- Six of these hold a torque limiter's hub to its drum and are pushed inward at overload, in either direction.
- Heights are radii from the drum's axis; lengths are from the pawl's middle.
- Hub slot: 17 mm wide, 35 mm long with round ends, floor at 29, open at 42.3.
- Springs: two nests at ±9 mm along the slot, 16.4 mm across in 17 mm pockets. They push at 37.5 with 578 N each.
- Drum: bore radius 42.5. Its grooves have flanks 35° from the radius, 13 mm apart at 43.8, and a floor at 44.1.
- Load: 3 kN sideways at the flank. The pawl must not cock in its slot.
- The hub enters the drum endways with the pawls fitted, on a press, through a tapered sleeve that loads their springs. Free, the springs lift the pawls by 4 mm. The drum's mouth has a radius of 45, and 45.7 at its edge.
- Grease fills the slot and must escape as the pawl moves in.
- 300,000 a year.

At 300,000 a year a small solid shape with one pressing direction suits sintered steel, hardened and tumbled.

The body is 16.8 mm wide, with 0.2 mm of play in the slot. Its crown is 13 mm wide at 43.8, with 35° flanks that lie on the drum's. The springs hold them there, so they stay unground. A 2 mm nose radius eases the crown over the drum's edge.

The body alone would be guided over less than 4 mm, and a push near the crown would cock it. Two legs therefore reach down to 31.5 in the space between the springs, hollowed to clear them. Guided height becomes 9.9 mm, and 2.5 mm remains below for the stroke.

Ramps of 25° at both ends fall 1.5 mm, to 42.3, where they meet the cones that round off the ends. On free springs their feet would stand at 46.3 and the drum's end would strike the steep cones below them, so the sleeve must press the pawls in first; the ramps then lead them from the drum's mouth into its grooves. A 4 mm vent over each spring lets grease through. A level land 0.2 mm wide runs all round and saves the punch from a feather edge; above it the flanks turn round the ends as cones of the same slope. Beside flanks that ran straight on, the land would reach only 10.8 mm from the middle. There the round ends would cut it off, and for the last 3 mm of each flank, at four corners, the punch would be left with a sharp edge of 37° to 46°. A land that climbed along the flank there would stand 0.1 mm proud of it and hold the pawl off the drum's flank. With the cones, the straight flanks end 9 mm from the middle and bear on the drum over 18 mm instead of 26, so their wear must be tried in a slip test.

The model, in FreeCAD:

```python
"""Pawl. A flat cam with a vent over each spring, a ramp at each end and two legs that keep it upright in its slot, built at its height in the hub."""

import math

import FreeCAD as App
import Part
from FreeCAD import Vector

MOUTH_R = 45
ROW_PITCH = 18
SLOT_W = 17
PAWL_W, PAWL_SEAT, PAWL_TIP, CROWN_W, FLANK, VENT_D = 16.8, 37.5, 43.8, 13, 35, 4
PAWL_FOOT, LEG_W, LEG_GAP, LEG_R = 31.5, 8, 6, 1.5  # two legs reach down between the springs
NOSE_R = 2
RAMP_L = 4
RAMP = 25


def tan(degrees):
    return math.tan(math.radians(degrees))


ROWS = (-ROW_PITCH / 2, ROW_PITCH / 2)
PAWL_L = ROW_PITCH + PAWL_W


def flank(side, rise):
    """A point on a pawl's flank, so far above its crown."""
    return side * (CROWN_W / 2 - rise * tan(FLANK)), PAWL_TIP + rise


def polygon_face(points):
    return Part.Face(Part.makePolygon(points + points[:1]))


foot_y, shoulder = foot = flank(1, (CROWN_W - PAWL_W + 0.4) / 2 / tan(FLANK))

springs = [Part.makeCylinder(SLOT_W / 2, MOUTH_R, Vector(x, 0, 0)) for x in ROWS]
gap = Part.makeBox(LEG_W, LEG_GAP, MOUTH_R, Vector(-LEG_W / 2, -LEG_GAP / 2, 0))
legs = polygon_face([
    Vector(x, -PAWL_W / 2, z)
    for x, z in [
        (-LEG_W / 2, PAWL_FOOT),
        (LEG_W / 2, PAWL_FOOT),
        (LEG_W / 2, PAWL_SEAT),
        (LEG_W, PAWL_SEAT),
        (0, (PAWL_SEAT + shoulder) / 2),
        (-LEG_W, PAWL_SEAT),
        (-LEG_W / 2, PAWL_SEAT),
    ]
]).extrude(Vector(0, PAWL_W, 0))
corners = [
    e for e in legs.Edges
    if all(abs(abs(v.X) - LEG_W / 2) < 1e-6 and abs(v.Z - PAWL_SEAT) < 1e-6 for v in e.Vertexes)
]
legs = legs.makeFillet(LEG_R, corners).cut(gap)
for spring in springs:
    legs = legs.cut(spring)

left, right = ROWS
r = PAWL_W / 2
outline = Part.Face(Part.Wire([
    Part.LineSegment(Vector(left, -r, 0), Vector(right, -r, 0)).toShape(),
    Part.Arc(Vector(right, -r, 0), Vector(PAWL_L / 2, 0, 0), Vector(right, r, 0)).toShape(),
    Part.LineSegment(Vector(right, r, 0), Vector(left, r, 0)).toShape(),
    Part.Arc(Vector(left, r, 0), Vector(-PAWL_L / 2, 0, 0), Vector(left, -r, 0)).toShape(),
])).extrude(Vector(0, 0, MOUTH_R))
for x in ROWS:
    outline = outline.cut(Part.makeCylinder(VENT_D / 2, MOUTH_R, Vector(x, 0, 0)))

ramp_x = PAWL_L / 2 - RAMP_L  # where the ramps meet the crown
ramps = polygon_face([
    Vector(x, -PAWL_W, z)
    for x, z in [
        (-ramp_x - 9 / tan(RAMP), PAWL_TIP - 9),
        (ramp_x + 9 / tan(RAMP), PAWL_TIP - 9),
        (ramp_x - 1 / tan(RAMP), PAWL_TIP + 1),
        (-ramp_x + 1 / tan(RAMP), PAWL_TIP + 1),
    ]
]).extrude(Vector(0, 2 * PAWL_W, 0))

# The flanks turn round each end as a cone, above a level land that saves the punch from a feather edge
end = polygon_face([
    Vector(0, y, z)
    for y, z in [
        (0, PAWL_SEAT),
        (PAWL_W, PAWL_SEAT),
        (PAWL_W, shoulder),
        foot,
        flank(1, 0),
        (0, PAWL_TIP),
    ]
]).revolve(Vector(0, 0, 0), Vector(0, 0, 1), 180).translated(Vector(ROWS[0], 0, 0))

pawl = polygon_face([
    Vector(ROWS[0], y, z)
    for y, z in [
        (-PAWL_W, PAWL_SEAT),
        (PAWL_W, PAWL_SEAT),
        (PAWL_W, shoulder),
        foot,
        flank(1, 0),
        flank(-1, 0),
        (-foot_y, shoulder),
        (-PAWL_W, shoulder),
    ]
]).extrude(Vector(ROW_PITCH, 0, 0))
pawl = pawl.fuse(end).fuse(end.rotated(Vector(0, 0, 0), Vector(0, 0, 1), 180)).removeSplitter()
crown = max(pawl.Faces, key=lambda f: f.CenterOfMass.z)
pawl = pawl.makeFillet(NOSE_R, crown.Edges)
pawl = pawl.common(outline).common(ramps).fuse(legs).removeSplitter()

result = pawl
Part.show(result)
```
